A gauge's rigid sensor is clamped at one end, and at the other its 12.7 mm tube must be steadied in the box wall yet stay free to slide and tilt, so that a twisted box cannot strain it. The part closes a 35 mm hole in the 1.5 mm wall from inside, is held by M5 screws through three 7 mm holes on a 46 mm circle, one level with the tube, and may shift 1 mm on them to find the tube. It bears on the tube through a rubber O-ring of 12.5 mm bore and 2 mm cord. While the sensor is put in, the part waits on the tube in a space of 10 mm between insulation and wall; 1,000 a year are needed, for use indoors at 15-40 °C.

Rubber between tube and metal steadies the tube without fixing it. The O-ring sits in a groove 16 mm across, which squeezes its cord from 2 to (16 - 12.7) / 2 = 1.65 mm, or 17.5%. The groove is 2.65 mm wide, so the cord fills 3.14 / (1.65 x 2.65) = 72% of it and has room to spread.

The bore beside the groove is 13.2 mm. That leaves 0.25 mm all round the tube, and over the bore's 6.5 mm length the tube can tilt by about 4° before it touches metal.

The plate is 56 mm across, so it still covers the 7 mm screw holes when it has shifted by 1 mm. It is 5 mm thick, one diameter of thread for M5. With a 1.5 mm boss that stands in the wall's hole, the whole part is 6.5 mm deep and fits the waiting space. I turn it from stainless steel 304 bar, then drill and tap it.

The model, in build123d:

```python
"""Guide collar."""

from math import cos, radians, sin
from build123d import *

UP = (Align.CENTER, Align.CENTER, Align.MIN)
PORT_PCD = 46
COLLAR_D, COLLAR_T, BOSS_D, BOSS_H, BOSS_R = 56, 5, 17, 1.5, 1
GUIDE_BORE, GLAND_D, GLAND_W, GLAND_Z = 13.2, 16, 2.65, 1  # the tube slides and tilts in an O-ring, so the box cannot strain the sensor


def polar(r, angle):
    return r * cos(radians(angle)), r * sin(radians(angle))


COLLAR_HOLES = [polar(PORT_PCD / 2, a) for a in (0, 120, 240)]


def turned(*profile):
    """Body of revolution from its (diameter, z) corners."""
    with BuildPart() as body:
        with BuildSketch(Plane.XZ):
            Polygon(*[(d / 2, z) for d, z in profile], align=None)
        revolve(axis=Axis.Z)
    return body.part


def collar_plate(bore):
    with BuildPart() as plate:
        add(turned((bore, -BOSS_H), (BOSS_D, -BOSS_H), (BOSS_D, 0), (COLLAR_D, 0), (COLLAR_D, COLLAR_T), (bore, COLLAR_T)))
        fillet(plate.edges().group_by(Axis.Z)[0].sort_by(SortBy.RADIUS)[-1], BOSS_R)
        with Locations(*COLLAR_HOLES):
            Hole(5 / 2)
    return plate.part


with BuildPart() as collar:
    add(collar_plate(GUIDE_BORE))
    with Locations((0, 0, GLAND_Z)):
        Cylinder(GLAND_D / 2, GLAND_W, align=UP, mode=Mode.SUBTRACT)

result = collar.part
```
